- Turns with a camera head's pan shaft and carries its tilt axis.
- Datum: the pan axis and the top of the pan case, z = 0. The tilt axis crosses at z = 48, along y.
- Pan shaft: 13.99 diameter from z = 1 to 14, with a 4 x 4 x 10 key on its +x side; 10 N m peak.
- Between the supports: a tilting block 52 wide, reaching 19 below its axis. A bar on it passes 40 from the tilt axis, from 90° down to 20° up.
- +y side: bearing 8 x 16 x 5, outer face at y = 35.
- -y side: gear motor on a 44 square plate, seated at y = -35. Four M3 screws at ±17 hold the plate; four screw heads, 5.5 across and 3 high, stand out of it on a 26 circle, on the plate's diagonals.
- A 5 mm stop pin points along +y at z = 8, to meet a post at radius 47.
- Head about 2 kg; outdoors.
- 1 a year.

Bearing and motor must share one axis over a rotating block, so I mill a U from a single 6061 block, 44 x 70 x 69. A 54 channel leaves 1 beside the block on each side, two cheeks 8 thick and a base 14 thick. The cheeks end 22 above the tilt axis. Their corners are then 31 from it, inside the bar's 40 at every angle.

The +y cheek is bored 15.99 for the bearing. The other has a 12 hole for the motor shaft, four 6.5 holes that swallow the screw heads, and four M3 threads for the plate.

The base has a 14 bore with a broached keyway, 4.06 wide. The key has 6 of straight flank between its round ends, so at 10 N m it presses 10,000 / 7 / (1.5 x 6) = 159 MPa, which 6061-T6 bears. An M5 set screw from the back holds the yoke down on the shaft. The stop pin is pressed 12 deep into a 4.98 hole at the base's mid-height.

CAD program (build123d, mm):

```python
"""Yoke. Here z = 0 lies 40 below the top of the pan case, so the tilt axis is at z = 88."""

from math import acos, sin, tan
from build123d import *

BEARING_FIT = 0.01
KEY_PLAY = 0.06
PAN_KEY = (4, 4, 10)
PAN_WHEEL_BORE = 18
YOKE_BORE = 14
PAN_PIN = (5, 28)
PAN_PIN_IN = 12
PIN_PRESS = 0.02
GEARMOTOR_PCD = 26
YOKE_Z, YOKE_BASE, YOKE_X, YOKE_Y, CHEEK_T, TILT_Z, TILT_BEARING = 41, 14, 22, 35, 8, 88, (8, 16, 5)
MOTOR_PLATE_T = 4
UP = (Align.CENTER, Align.CENTER, Align.MIN)
DOWN = (Align.CENTER, Align.CENTER, Align.MAX)
CUT = Mode.SUBTRACT
FLIP = Rot(180, 0, 0)


def facing(origin, z, x=None):
    """A place whose z axis, and x axis if given, point that way."""
    return Plane(origin=origin, z_dir=z, x_dir=x).location


def ring(pcd, count, z=0, start=0, down=False):
    """Places evenly spaced on a bolt circle."""
    return [Rot(0, 0, start + 360 * k / count) * Pos(pcd / 2, 0, z) * (FLIP if down else Pos()) for k in range(count)]


def grid(xs, ys, z=0, down=False):
    return [Pos(x, y, z) * (FLIP if down else Pos()) for x in xs for y in ys]


def both(size):
    return (-size, size)


def on(at, places):
    """Places on a piece, as seen from what carries the piece."""
    return [at * place for place in places]


def sketch(plane, corners):
    """The face inside corners (x, y) or (x, y, radius)."""
    ends = []
    for before, corner, after in zip([corners[-1], *corners], corners, [*corners[1:], corners[0]]):
        p = Vector(*corner[:2])
        u, v = (Vector(*before[:2]) - p).normalized(), (Vector(*after[:2]) - p).normalized()
        radius, half = corner[2] if len(corner) > 2 else 0, acos(max(-1, min(1, u.dot(v)))) / 2
        ends.append((p + u * radius / tan(half), p + (u + v).normalized() * (radius / sin(half) - radius), p + v * radius / tan(half)) if radius else (p,))
    with BuildSketch(plane) as face:
        with BuildLine():
            for this, following in zip(ends, [*ends[1:], ends[0]]):
                if len(this) == 3:
                    ThreePointArc(*this)
                if (this[-1] - following[0]).length > 1e-6:
                    Line(this[-1], following[0])
        make_face()
    return face.sketch


def slab(plane, corners, thickness, mode=Mode.ADD):
    """Extrudes an outline along its plane's normal."""
    extrude(sketch(plane, corners), amount=thickness, dir=plane.z_dir, mode=mode)


def oblong(x0, x1, y0, y1, radius=0):
    return [(x0, y0, radius), (x1, y0, radius), (x1, y1, radius), (x0, y1, radius)]


def block(x0, x1, y0, y1, z0, z1, radius=0, mode=Mode.ADD):
    slab(Plane.XY.offset(z0), oblong(x0, x1, y0, y1, radius), z1 - z0, mode)


def rod(places, d, length, mode=Mode.ADD):
    """Cylinders that stand on the places."""
    with Locations(*places):
        Cylinder(d / 2, length, align=UP, mode=mode)


def drilled(places, d, depth):
    """Holes that go down from the places."""
    with Locations(*places):
        Cylinder(d / 2, depth, align=DOWN, mode=CUT)


GEARMOTOR_HOLES = ring(GEARMOTOR_PCD, 4, 0, 45)
WHEEL_KEYWAY, YOKE_KEYWAY = ({"type": "keyway", "w": PAN_KEY[0] + KEY_PLAY, "to": d / 2 + 1.8} for d in (PAN_WHEEL_BORE, YOKE_BORE))
PAN_PIN_AT = facing((0, YOKE_Y, YOKE_Z + YOKE_BASE / 2), (0, 1, 0))
YOKE_SET = facing((-YOKE_X, 0, YOKE_Z + YOKE_BASE / 2), (-1, 0, 0))
TILT_PLATE = facing((0, -YOKE_Y - MOTOR_PLATE_T, TILT_Z), (0, 1, 0), (1, 0, 0))
TILT_SEAT = facing((0, YOKE_Y, TILT_Z), (0, 1, 0))
PLATE_BOLTS = grid(both(YOKE_X - 5), both(YOKE_X - 5), down=True)

with BuildPart() as yoke:
    block(*both(YOKE_X), *both(YOKE_Y), YOKE_Z, TILT_Z + YOKE_X)
    block(*both(YOKE_X), *both(YOKE_Y - CHEEK_T), YOKE_Z + YOKE_BASE, TILT_Z + YOKE_X, mode=CUT)
    block(0, YOKE_KEYWAY["to"], *both(YOKE_KEYWAY["w"] / 2), YOKE_Z, YOKE_Z + YOKE_BASE, mode=CUT)
    drilled([YOKE_SET], 5, YOKE_X)
    drilled([PAN_PIN_AT], PAN_PIN[0] - PIN_PRESS, PAN_PIN_IN)
    rod([Pos(0, 0, YOKE_Z)], YOKE_BORE, YOKE_BASE, CUT)
    drilled([TILT_SEAT], TILT_BEARING[1] - BEARING_FIT, CHEEK_T)
    rod([TILT_PLATE], 12, MOTOR_PLATE_T + CHEEK_T, CUT)
    rod(on(TILT_PLATE, GEARMOTOR_HOLES), 6.5, MOTOR_PLATE_T + CHEEK_T, CUT)
    drilled(on(TILT_PLATE, PLATE_BOLTS), 3, MOTOR_PLATE_T + CHEEK_T)

result = yoke.part
```
